On the front of a measuring head, a pointer shows the operator where the slider stands. This part carries the scale.

- The pointer is 4 mm wide and moves 50 mm to each side of the middle, 3.7 mm behind the panel, level with the scale's centre line. It must be visible all the way.
- The panel lies in a recess of the head's plastic cover, 1.8 mm deep. From the scale's middle, the recess is 128.2 mm to each side at 26.3 mm below, 134.5 at mid height, where its sides bend on a radius of 180, and 137.3 at 26.3 above, with corners of 4.3 mm radius.
- Behind the middle, the recess has a window of 115 x 11 mm with a clear pane.
- It reads in millimetres, at arm's length.
- No load but wiping with a cloth.
- Needed: 120 a year.

A flat plate with fine marks, 120 times a year, suits the laser: it engraves the ticks and cuts the outline in one clamping, so the scale can't shift against the slot. I take 1 mm aluminium 5052, which stays flat and lies 0.8 mm below the cover's face, where a cloth doesn't catch it.

The outline follows the recess with 0.3 mm of play. The slot is 106 x 4 mm, so the pointer shows over its whole 100 mm. It runs 4.7 mm behind the ticks, so it must be read from straight in front: at arm's length, 600 mm, an eye 130 mm to the side reads about 1 mm wrong.

There are 101 ticks on each side of the slot, 0.25 mm wide. They are 4 mm long, 6 mm at every fifth and 9 mm at every tenth, so the eye can count without figures. They start 5 mm from the slot's centre line, which leaves a plain border of 3 mm.

The edges are broken by 0.25 mm. The panel is painted light grey and bonded into the recess. A wet coat of about 0.03 mm leaves the ticks open by 0.19 mm, but gives them the panel's own colour, and grey on grey can't be read at arm's length. So once the coat has hardened, and before the panel is bonded in, the ticks are filled with black paint and the face is wiped clean. At 600 mm the black lines are 0.19 / 600 rad, or 1.1 minutes of arc, wide and 5.7 minutes apart; a good eye separates 1.

The model, in build123d:

```python
"""Scale panel. Millimetre ticks on both sides of the pointer's slot.

The scale's middle lies at x = 0, z = 72. z points up, and the ticked face looks along -y, at y = -124.2.
"""

from build123d import *

UP = (0, 0, 1)
RIGHT = (1, 0, 0)
BACK = (0, 1, 0)
CUT = Mode.SUBTRACT
TICK_W = 0.25


def both(half, middle=0):
    return (middle - half, middle + half)


SHEET = 1.5
SHEET_BREAK = 0.25  # the cut edges are brushed on both faces before coating
DRIVE_FRONT = -125
SCALE_Z, SCALE_PANEL_T, SCALE_L = 72, 1, 100
SCALE_YS = both(SCALE_PANEL_T / 2, DRIVE_FRONT + 1.3)
SCALE_TICKS = [(k - SCALE_L / 2, z, length) for k in range(SCALE_L + 1) for length in [4 if k % 5 else 6 if k % 10 else 9] for z in both(5 + length / 2, SCALE_Z)]
SCALE_PANEL = [(-128, SCALE_Z - 26, 4), (128, SCALE_Z - 26, 4), (135, SCALE_Z, 180), (137, SCALE_Z + 26, 4), (-137, SCALE_Z + 26, 4), (-135, SCALE_Z, 180)]


def across(axis, at):
    """The sketch plane square to an axis. Its coordinates are (y, z), (x, z) or (x, y)."""
    return {"x": Plane.YZ.offset(at), "y": Plane.XZ.offset(-at), "z": Plane.XY.offset(at)}[axis]


def push(sketch, axis, span, mode=Mode.ADD):
    """Extrudes a flat sketch along an axis, between two coordinates."""
    extrude(across(axis, min(span)) * sketch, abs(span[1] - span[0]), dir={"x": RIGHT, "y": BACK, "z": UP}[axis], mode=mode)


def outline(points):
    """A sketch through corners (u, v) or (u, v, radius)."""
    with BuildSketch() as sketch:
        Polygon(*[point[:2] for point in points], align=None)
        for u, v, radius in [point for point in points if len(point) == 3]:
            fillet(sketch.vertices().sort_by_distance((u, v, 0))[0], radius)
    return sketch.sketch


def prism(axis, points, span, mode=Mode.ADD):
    push(outline(points), axis, span, mode)


def slots(axis, centres, length, width, span, turn=0, mode=CUT):
    """Round-ended slots, cut along an axis."""
    with BuildSketch() as sketch:
        with Locations(*centres):
            SlotOverall(length, width, rotation=turn)
    push(sketch.sketch, axis, span, mode)


def cut_edges(part, t=SHEET):
    """The edges along both faces of a sheet piece, but for round holes."""
    rims = [face for face in part.faces() if face.area < t * sum(edge.length for edge in face.edges()) / 2]
    edges = [edge for rim in rims for edge in rim.edges()]
    return [edge for edge in edges if edges.count(edge) == 1 and not edge.is_closed]


deburred = True

with BuildPart() as panel:
    prism("y", SCALE_PANEL, SCALE_YS)
    slots("y", [(0, SCALE_Z)], SCALE_L + 6, 4, SCALE_YS)
    if deburred:
        chamfer(cut_edges(panel.part, SCALE_PANEL_T), SHEET_BREAK)
    with BuildSketch(across("y", SCALE_YS[0])):
        for length in {tick[2] for tick in SCALE_TICKS}:
            with Locations(*[tick[:2] for tick in SCALE_TICKS if tick[2] == length]):
                Rectangle(TICK_W, length)
    extrude(amount=-0.3, mode=CUT)  # filled with black paint after coating

result = panel.part
```
